On a crane carriage, a horizontal stub sticks out from the foot of an upright post, and its end carries the load. A boxed brace stiffens the corner. Design the plate that forms one cheek of that box; a bent 3 mm strip with a 4 mm inside bend radius will close the sloping side.

Measured from the corner where the post's outer face meets the stub's top:
- Load on the stub: 17 kN down, 295 mm out, reversing to about 6 kN up.
- Post: 140 × 90 × 4 mm steel tube, 140 mm in the plane of the brace.
- Tapped holes in the stub's top at 286 and 322 mm out must stay reachable.
- A cable port in the post starts 897 mm up and must stay open.
- The frame is a painted weldment. 320 needed a year.

The load hangs 295 + 70 = 365 mm from the post's axis and bends the post with 17 kN × 0.365 m = 6.2 kN m. The post alone could take that at 6.2 × 10⁶ / 69,500 = 89 MPa, so the brace is there for stiffness: any tilt at this corner is magnified out at the load.

I therefore make the cheek tall. It is laser cut from 3 mm S235 and welded to the post over 672 mm, still 225 mm below the cable port. Along the stub it reaches 240 mm, which leaves 46 mm to the centre of the nearest tapped hole.

The outer edge rises 90 mm straight up, slopes in, and ends in a 30 mm level top. Its two outer corners are rounded to 7 mm, the outside radius of a 3 mm strip bent round 4 mm, so the strip follows the edge.

The part in OpenSCAD (millimetres):

```openscad
// Brace side. X runs out along the stub and Y up the post; the corner between them lies at (375, 220).

$fn = 96;

BASE_W = 1450;
BASE_H = 220;
BEAM_W = 110;
SIDE_Y = BASE_W / 2;
WELL_Y = SIDE_Y - BEAM_W;
UPRIGHT_W = 750;
BRACE_T = 3;
BRACE_R = 4;
BRACE_KNEE = 310;
BRACE_H = 892;
BRACE_LEDGE = 30;
BRACE_LINE = [
    [WELL_Y, BASE_H],
    [WELL_Y, BRACE_KNEE],
    [UPRIGHT_W / 2 + BRACE_LEDGE, BRACE_H],
    [UPRIGHT_W / 2, BRACE_H]
];

module side_profile() {
    corner = [UPRIGHT_W / 2, BASE_H];
    r = BRACE_R + BRACE_T;

    hull() {
        // Rounded at the knee and the ledge
        offset(r = r) offset(delta = -r)
            polygon(concat([corner], BRACE_LINE));
        // The other three corners stay sharp
        polygon([corner, BRACE_LINE[0], BRACE_LINE[3]]);
    }
}

linear_extrude(height = BRACE_T)
    side_profile();
```
